A drone's front right arm is a channel open at the bottom. Please design the piece that closes it and also stands the craft on the ground.

Measure from the hinge axis, x along the arm, z up from the arm's underside. The arm is 11.7 mm wide (y -4.2 to 7.5), widens round the hinge axis to a barrel 15 mm across, and ends in a 24 mm round pod centred at (108, 2). Near the hinge the underside steps up to z 3, with room up to z 4.2; the step runs aslant from (26.5, -4.2) to (15.5, 7.5). A 3 mm hinge pin passes through, and two 3 mm balls move up and down at 4.3 mm radius, at 129° and 255°. The arm offers screw bosses at (32, 3.2), (84, 3.2), (108, 9.7) and (108, -5.7), faces at z 2.8, for 1.7 mm thread-forming screws with heads 3.2 mm across and 1.4 mm high.

The ground is at z -47.5, under a 1 mm rubber pad 5.4 mm square. A strip antenna, 40 x 4 x 0.8 mm, must stand upright below the pod, with its lead going up into the arm. A hard landing puts 14 N on the foot, from any side. Yearly need: 50,000.

Cover and leg are one ABS moulding, so an upright landing pushes the cover onto the arm instead of loading a joint between them. A push from the side also pulls on the pod's screws: 14 x 47.5 mm over the 19.7 mm from the far screw to the pod's rim is 34 N, about 2 MPa of shear round 3 mm of thread, which holds.

The leg is a hollow tapered box with 1.1 mm walls. It starts 17.5 x 11.8 mm under the pod and ends 7.2 x 6.8 mm at the foot. The taper lets the core draw upward, and the inside at the foot is still 5.0 mm wide for the 4 mm antenna. The open top leads the cable straight into the arm.

A 14 N push from the side is worst toward a corner of the box, about 17 mm below the arm: 14 x 30.5 mm over 73 mm³ is 6 MPa, and ABS yields at about 40 MPa.

The cover itself is 1.2 mm thick and steps up at the hinge with the arm. Two holes 3.1 mm across guide the balls. The screw heads sink into wells from below, so no head stands out of the underside.

The model, in CadQuery:

```python
"""Front right leg."""

import math
import cadquery as cq

WALL = 1.2
DRAFT = 0.8
SMALL_CLEAR = 1.9
SMALL_HEAD = 3.6
ARM_INNER, ARM_OUTER, BARREL_R, MOTOR_Y = 4.2, -7.5, 7.5, -2
TONGUE_LOW = 3
POD_D, POD_H = 24, 12
FOLD = 118
PIN_D = 3
PIN_PLAY = 0.08
BALL_D = 3
BALL_R = 4.3
OVERTRAVEL = 4
EAR_ANGLE = 227
DIMPLE_PITCH = FOLD + 2 * OVERTRAVEL
BALL_ANGLES = (EAR_ANGLE - DIMPLE_PITCH + OVERTRAVEL, EAR_ANGLE + OVERTRAVEL)
ARM_SCREW_Y, POD_SCREW_Y, COVER_SEAT = -3.2, 7.7, 2.8
LEG = [(0, -6.5, 11, -5.9, 5.9, 2.5), (-7, -3.2, 10.6, -5.1, 5.8, 2.2), (-17, -0.2, 10, -4, 5.65, 1.9), (-46.5, 1, 8.2, -1.5, 5.3, 1.5)]  # z, x0, x1, y0, y1, radius
LEG_WALL = 1.1
ARM_LENGTH = 108
ARM_STEP = (15.5, 26.5)  # where the root's step crosses the outer and the inner face


def polar(radius, angle):
    return radius * math.cos(math.radians(angle)), radius * math.sin(math.radians(angle))


def slope(angle):
    return math.tan(math.radians(angle))


def cones(spots, d, z0, z1, draft=0.6):
    """Round bosses, d across at z0, that narrow toward z1."""
    high = z1 - z0
    cone = cq.Solid.makeCone(d / 2, d / 2 - high * slope(draft), high)
    return cq.Workplane("XY", origin=(0, 0, z0)).pushPoints(spots).eachpoint(lambda loc: cone.moved(loc), True)


def step_side(z0, z1, grow):
    """The root's side of the oblique step."""
    outer, inner = ARM_STEP
    plan = [
        (-16, -16),
        (outer - 3, -16),
        (outer - 1.5 * (inner - outer) / 11, ARM_OUTER - 1.5),
        (inner + 4 * (inner - outer) / 11, ARM_INNER + 4),
        (inner, 16),
        (-16, 16),
    ]
    return (
        cq.Workplane("XY", origin=(0, 0, z0))
        .polyline(plan)
        .close()
        .offset2D(grow, "intersection")
        .extrude(z1 - z0, taper=1)
    )


BALL_SPOTS = [polar(BALL_R, angle) for angle in BALL_ANGLES]

# the two in the pod hold the leg
ARM_SCREWS = [
    (32, ARM_SCREW_Y),
    (ARM_LENGTH - 24, ARM_SCREW_Y),
    (ARM_LENGTH, MOTOR_Y - POD_SCREW_Y),
    (ARM_LENGTH, MOTOR_Y + POD_SCREW_Y),
]


def arm_body():
    """The lower part of the arm's skin, with the barrel at its root and the motor pod at its end."""
    neck = BARREL_R * math.sqrt(2) - ARM_INNER
    bend = 0.5 * slope(22.5)
    return (
        cq.Workplane("XY")
        .moveTo(ARM_LENGTH, ARM_OUTER)
        .lineTo(ARM_LENGTH, ARM_INNER)
        .lineTo(neck + bend, ARM_INNER)
        .tangentArcPoint((neck - bend / math.sqrt(2), ARM_INNER + bend / math.sqrt(2)), relative=False)
        .lineTo(*polar(BARREL_R, 45))
        .threePointArc((-BARREL_R, 0), (0, -BARREL_R))
        .close()
        .extrude(POD_H, taper=DRAFT)
        .union(cones([(ARM_LENGTH, MOTOR_Y)], POD_D, 0, POD_H, DRAFT))
    )


def cover_side():
    """What belongs to an arm's cover: its underside, stepped up at the tongue."""
    return (
        cq.Workplane("XY", origin=(55, 0, WALL))
        .rect(170, 60)
        .extrude(-60)
        .union(step_side(0, TONGUE_LOW + WALL, 1.4))
    )


def leg(inset=0):
    levels = [(z + inset * (k == len(LEG) - 1), *row) for k, (z, *row) in enumerate(LEG)]
    if inset:
        levels[0] = (WALL + 0.1, *levels[0][1:])
    sections = [
        cq.Sketch()
        .rect(x1 - x0 - 2 * inset, y1 - y0 - 2 * inset)
        .vertices()
        .fillet(max(r - inset, 0.3))
        .moved(cq.Location((ARM_LENGTH + (x0 + x1) / 2, MOTOR_Y + (y0 + y1) / 2, z)))
        for z, x0, x1, y0, y1, r in levels
    ]
    return cq.Workplane("XY").placeSketch(*sections).loft(ruled=True)


cover = arm_body().intersect(cover_side()).cut(step_side(-1, TONGUE_LOW, 0.1))

# Screw wells, pin hole and the guides of the balls
cover = (
    cover.union(cones(ARM_SCREWS, SMALL_HEAD + 2, WALL, COVER_SEAT))
    .copyWorkplane(cq.Workplane("XY"))
    .pushPoints(ARM_SCREWS)
    .circle(SMALL_HEAD / 2)
    .cutBlind(COVER_SEAT - WALL)
    .pushPoints(ARM_SCREWS)
    .circle(SMALL_CLEAR / 2)
    .cutBlind(COVER_SEAT)
    .pushPoints([(0, 0)])
    .circle((PIN_D + PIN_PLAY) / 2)
    .cutBlind(TONGUE_LOW + WALL)
    .pushPoints(BALL_SPOTS)
    .circle((BALL_D + 0.1) / 2)
    .cutBlind(TONGUE_LOW + WALL)
)

cover = cover.union(leg()).cut(leg(LEG_WALL))

result = cover.mirror("XZ")
```
